A threaded sleeve sets the play of a worm drive by how deep it is screwed into the casting. Your part locks it there, and is eased and tightened again at every reset.

Take the casting's face round the sleeve as zero. The sleeve has an M50 × 1.5 thread and stands out 12 mm when new, anywhere from 8 to 13 mm later. The worm pushes on it with 2.8 kN, and the push reverses with the drive. The sleeve must neither turn nor shift.

There are two gearboxes per table, so 600 pieces a year, and access differs. In one, the part lies in a recess 70 mm across and 14 mm deep under a cover, and can be reached only from the end. In the other, the recess is 4 mm deep; the rest stands free, except that over about 116° a wall 38 mm from the sleeve's axis rises to 14 mm, and only a hook spanner from the side gets to it. That one meets coolant.

A ring nut tightened against the casting pulls the sleeve outward onto one side of its thread. At 80 N m and a friction of 0.15 in thread and face, the pull is about 80/(0.15 × 0.058) = 9 kN. That is more than three times the worm's thrust, so the thread flanks stay pressed together when the thrust reverses.

The ring is 68 mm across and 12 mm thick, which leaves 1 mm round it in the recess and 2 mm under the cover. With the sleeve at its deepest, about 7 mm of thread still holds between the chamfers, or nearly five turns.

Four slots, 90° apart, 6 mm wide and 5 mm deep, run through the full thickness. A face spanner enters two opposite ones from the end, a hook spanner any one from the side. Beside the wall, two slots would be too few. The spanner's arm does not fit into the 4 mm between ring and wall, which leaves it 244°; it wraps some 110° of the ring itself, so the hook reaches a slot over only about 130°, and the thread decides where the slots come to rest. Of two opposite slots, neither would be in reach over some 50° of each half turn; of four, one always is, with at least 40° left to swing. The hook presses with 80/0.033 = 2.4 kN on 2 × 8 mm of flat wall, or 150 MPa, which C45 takes unhardened. Below the slots 4 mm of wall remains.

Face and thread are turned in one chucking, so that tightening does not tilt the sleeve.

The part in build123d (millimetres):

```python
"""Lock ring. The casting's face is at z = -101, and outward is toward -z."""

from build123d import *


class Turned:
    def __init__(self, outside, inside, grooves=(), cones={}, edge=0.5):
        self.outside, self.inside, self.grooves, self.cones, self.edge = outside, inside, grooves, cones, edge


CONE_SLOPE = 2
CASE_THREAD = 50
LOCK_RING_D = 68
CASE_FLOOR = -101
CASE_END = -113
RING_SLOT = (6, 5)
LOCK_RING = Turned((CASE_END, (LOCK_RING_D, CASE_FLOOR)), (CASE_END, (CASE_THREAD, CASE_FLOOR)), cones={(CASE_THREAD, z): 0.2 for z in (CASE_END, CASE_FLOOR)})


def corners(steps):
    z, points = steps[0], []
    for d, end in steps[1:]:
        points += [(d / 2, z), (d / 2, end)]
        z = end
    return points


def corner_cut(piece, r, z):
    rise = piece.cones.get((2 * r, z))
    return (rise, CONE_SLOPE * rise) if rise else (piece.edge, piece.edge)


def section(piece):
    """Half section of a turned piece, with a chamfer or a cone at each outer corner."""
    square, points = [Vector(p) for p in corners(piece.outside) + corners(piece.inside)[::-1]], []
    for a, b, c in zip(square[-1:] + square, square, square[1:] + square):
        rise, run = corner_cut(piece, b.X, b.Y)
        outer = (b - a).cross(c - b).Z > 0 and min(b.X, (b - a).length, (c - b).length) > piece.edge
        points += [b + (p - b).normalized() * (run if p.X == b.X else rise) for p in (a, c)] if outer else [b]
    with BuildSketch(Plane.XZ) as half:
        Polygon(*points, align=None)
        for mouth, root, z, width in piece.grooves:
            with Locations((mouth / 2, z)):
                Rectangle(abs(mouth - root), width, mode=Mode.SUBTRACT)
    return half.sketch


with BuildPart() as nut:
    revolve(section(LOCK_RING))
    with BuildSketch(Plane.XY.offset(CASE_END)), PolarLocations(LOCK_RING_D / 2, 4):  # beside the wall a hook spanner reaches only 130 degrees
        SlotOverall(2 * RING_SLOT[1], RING_SLOT[0])
    extrude(amount=CASE_FLOOR - CASE_END, mode=Mode.SUBTRACT)

result = nut.part
```
